Two jaws must open and close together, so each pulls a rack past a common pinion. Design the rack. Datum: the pinion's axis, with the jaw open.

- Pinion: 20 teeth, module 0.5, 20° pressure angle, 5.5 mm wide.
- Pocket: its side wall is 8 mm from the axis, its end wall 63.2 mm out with 3.5 mm corner radii. It leaves 5.7 mm of height under the jaw. The other rack uses the far side of the centreline.
- Jaw: holds the rack by a shoulder screw 57 mm out and 4.2 mm off the centreline. The shoulder is 3.5 mm wide and 3 mm long, the head 5.5 mm wide and 1.5 mm high.
- Travel: 40 mm inward.

If one jaw jams, the rack carries 121 N. It runs in grease. Yearly need: 400.

A jaw has some play in its slide, and a rack fixed rigidly to it would carry that play into the mesh. This one swivels on its shoulder screw and runs along the pocket's wall, 0.1 mm off it, so the wall sets the tooth depth.

The blank is milled from heat-treated 42CrMo4, 5.5 mm thick, and then toothed. The teeth run from about 5 mm before the pinion to 44 mm beyond it, which covers the 40 mm of travel. Behind the tooth roots 2.3 mm of steel remains: 121 N over 12.5 mm² is about 10 MPa in plain tension. The screw pulls 2.56 mm off the middle of that strip, though, and 121 N × 2.56 mm over a section modulus of 4.74 mm³ adds about 65 MPa of bending. The sum, about 75 MPa, is far below the heat-treated steel's yield of over 600 MPa.

A foot 12 mm long reaches toward the centreline to take the screw, and stops 0.5 mm short of it. Its counterbore leaves a 2.8 mm floor under the 3 mm shoulder, so the rack stays free to turn. The outer corner is rounded to 4 mm to clear the pocket's radius.

The model, in build123d:

```python
"""Rack."""

import math
from build123d import *

STROKE = 40  # of each jaw
PLAY = 0.05  # on each running face
NECK_W = 16
RACK_SCREW_X, RACK_SCREW_Y = 7, 4.2
BLOCK_T = 14
CAP_T = 3
JAW_X = BLOCK_T / 2 + CAP_T + STROKE  # the open jaw's inner end
MODULE, TEETH, PRESSURE_ANGLE, BACKLASH = 0.5, 20, 20, 0.06
RACK_TIP, RACK_T, RACK_GAPS = -7, 5.5, range(-3, 29)
FOOT_L, FOOT_Y, FOOT_R, FOOT_END_R = 12, 0.5, 3.5, 4
RACK_HOLE, RACK_COUNTERBORE, RACK_SINK = 3.52, 5.7, 2.7
PITCH_R = MODULE * TEETH / 2
RACK_BACK = NECK_W / 2 - 2 * PLAY
FOOT_X = JAW_X + RACK_SCREW_X


def facing(origin, normal):
    """A place whose z axis points along the normal."""
    return Plane(origin, z_dir=normal).location


RACK_OUTLINE = [(RACK_TIP, PITCH_R - MODULE), (FOOT_X - FOOT_L / 2, PITCH_R - MODULE), (FOOT_X - FOOT_L / 2, FOOT_Y),
                (FOOT_X + FOOT_L / 2, FOOT_Y), (FOOT_X + FOOT_L / 2, RACK_BACK), (RACK_TIP, RACK_BACK)]
RACK_RADII = {1: FOOT_R, 4: FOOT_END_R}

slope = math.tan(math.radians(PRESSURE_ANGLE))
half = (math.pi * MODULE / 2 + BACKLASH) / 2
mouth, root = half + MODULE * slope, half - 1.25 * MODULE * slope
with BuildPart() as rack:
    with BuildSketch() as plan:
        Polygon(*RACK_OUTLINE, align=None)
        for corner, radius in RACK_RADII.items():
            fillet(plan.vertices().sort_by_distance((*RACK_OUTLINE[corner], 0))[0], radius)
    extrude(amount=RACK_T)
    with BuildSketch():
        with Locations(*[(k * math.pi * MODULE, PITCH_R) for k in RACK_GAPS]):
            Polygon((-mouth, -MODULE), (mouth, -MODULE), (root, 1.25 * MODULE), (-root, 1.25 * MODULE), align=None)
    extrude(amount=RACK_T, mode=Mode.SUBTRACT)
    with Locations(facing((FOOT_X, RACK_SCREW_Y, 0), (0, 0, -1))):
        CounterBoreHole(RACK_HOLE / 2, RACK_COUNTERBORE / 2, RACK_SINK)

result = rack.part
```
